A fork and an eye of a robot arm turn on this pin. Depths run from the pin's seat, a face in the near cheek at the bottom of a 112 mm recess, 14 mm deep, with four M8 threads on a 90 mm circle. The near cheek's 70 mm bore reaches to 31 mm; the eye follows from 36 to 196 mm. Two taper roller bearings (bore 55 mm, width 35) have their inner rings at 48 to 83 and 149 to 184 mm, and a shaft seal for 70 mm runs just in front of the first. A sleeve, 55 mm inside, reaches from 184 to 236 mm and fills the far cheek's bore, which runs from 201 to 235 mm. An end cap with a 40 mm spigot, 16 mm long, draws the bearings together through an M16 screw and a 1 mm shim. One bearing may carry 126 kN. Fitters must be able to pull the pin in the field. 900 a year.

The pin is carried at both ends. At worst the 126 kN sits on the far bearing, 51 mm from the far cheek's middle on a span of 202 mm. That bends the pin with 4.8 kN m: 294 MPa in 55 mm. Tempered 42CrMo4 bar takes this well; mild steel would yield.

It is turned, then ground on the journal. The journal is 0.02 mm under 55, so the inner rings slide while the cap sets their preload. A thicker length in front, 70 mm in diameter, fills the near cheek, serves as the seal's track and ends in the shoulder for the first bearing, with a 2 mm root radius.

The journal stops at 235 mm, 1 mm short of the sleeve's end, so the cap presses on the sleeve. A 40 mm socket in the end takes the cap's spigot and the shim, with the M16 thread behind it.

The 110 mm flange only keeps the pin in place. A second M16 thread in its middle takes a puller.

The model, in FreeCAD:

```python
"""Link pin."""

import math
import FreeCAD as App
import Part
from FreeCAD import Vector

LEAD = 1  # lead-in chamfer
SLIP = 0.03  # off a pin or small spigot in an H7 bore
SLIDE = 0.02  # off the journal of a pair of taper roller bearings (g6)
SHIM = 1  # DIN 988; its thickness is picked at assembly
CLEAR = {3: 3.4, 4: 4.5, 5: 5.5, 6: 6.6, 8: 9, 10: 11, 12: 13.5, 16: 17.5, 20: 22}  # ISO 273
HEAD = {3: (5.5, 2.5), 4: (7, 3), 5: (8.5, 4), 6: (10, 5), 8: (13, 6), 10: (16, 8), 12: (18, 10), 16: (24, 14), 20: (30, 17)}  # ISO 4762
JOURNAL, ROOT, WIDTH, DEPTH, TRACK, EYE = 55, 2, 35, 47, 70, 160
FLANGE, RIM, REACH = 110, 14, 36
COUNT, CIRCLE, SCREW, START = 4, 90, 8, 45
BOLT, TAIL = 16, 52
PIN_DISH = 4  # depth of the dish in a pin's flange
CAP_SPIGOT = (40, 16)  # it sits in the pin's end
ORIGIN = [(0, 0)]


def polar(r, angle):
    return (r * math.cos(math.radians(angle)), r * math.sin(math.radians(angle)))


def around():
    return [polar(CIRCLE / 2, START + 360 * k / COUNT) for k in range(COUNT)]


def turned(*profile):
    """Revolves a closed profile of (diameter, z) about Z."""
    points = [Vector(d / 2, 0, z) for d, z in profile]
    half = Part.Face(Part.makePolygon(points + points[:1]))
    return half.revolve(Vector(0, 0, 0), Vector(0, 0, 1), 360)


def rounds(points, d, z0, z1):
    return [Part.makeCylinder(d / 2, abs(z1 - z0), Vector(x, y, min(z0, z1))) for x, y in points]


def holes(shape, points, d, z0, z1):
    for tool in rounds(points, d, z0, z1):
        shape = shape.cut(tool)
    return shape


def sunk(screw):
    return HEAD[screw][0] + 2


def sunk_holes(shape, points, screw, face, seat, end):
    """Counterbored holes: the heads go in at the face and bear on the seat."""
    shape = holes(shape, points, CLEAR[screw], face, end)
    return holes(shape, points, sunk(screw), face, seat)


def thread_depth(screw):
    return 2 * screw + 4


def pin_levels():
    """The pin's shoulder, the pin's end and the cap spigot's seat, from the flange's seat."""
    inset = DEPTH - WIDTH
    back = inset - REACH - EYE
    end = back - TAIL + SHIM
    return -REACH - inset, end, end + CAP_SPIGOT[1]


def pin_profile():
    (shoulder, end, seat), track, journal, socket = pin_levels(), TRACK - SLIP, JOURNAL - SLIDE, CAP_SPIGOT[0]
    mouth = [(socket, seat), (socket, end + LEAD), (socket + 2, end)]
    return [(0, seat), *mouth, (journal - 2, end), (journal, end + LEAD), (journal, shoulder), (track - 2, shoulder), (track, shoulder + 1.5),
            (track, 0), (FLANGE, 0), (FLANGE, RIM - LEAD), (FLANGE - 2, RIM), (0, RIM)]


(shoulder, _, seat), dish = pin_levels(), RIM - PIN_DISH
part = turned(*pin_profile())
corner = [e for e in part.Edges
          if isinstance(e.Curve, Part.Circle)
          and abs(e.CenterOfMass.z - shoulder) < 0.001
          and abs(e.Curve.Radius - (JOURNAL - SLIDE) / 2) < 0.001]
part = part.makeFillet(ROOT, corner)
part = holes(part, ORIGIN, BOLT, seat, seat + thread_depth(BOLT))
part = holes(part, ORIGIN, JOURNAL, RIM, dish)
part = holes(part, ORIGIN, BOLT, dish, dish - thread_depth(BOLT))
part = sunk_holes(part, around(), SCREW, RIM, RIM - SCREW, 0)

result = part.removeSplitter()
Part.show(result)
```
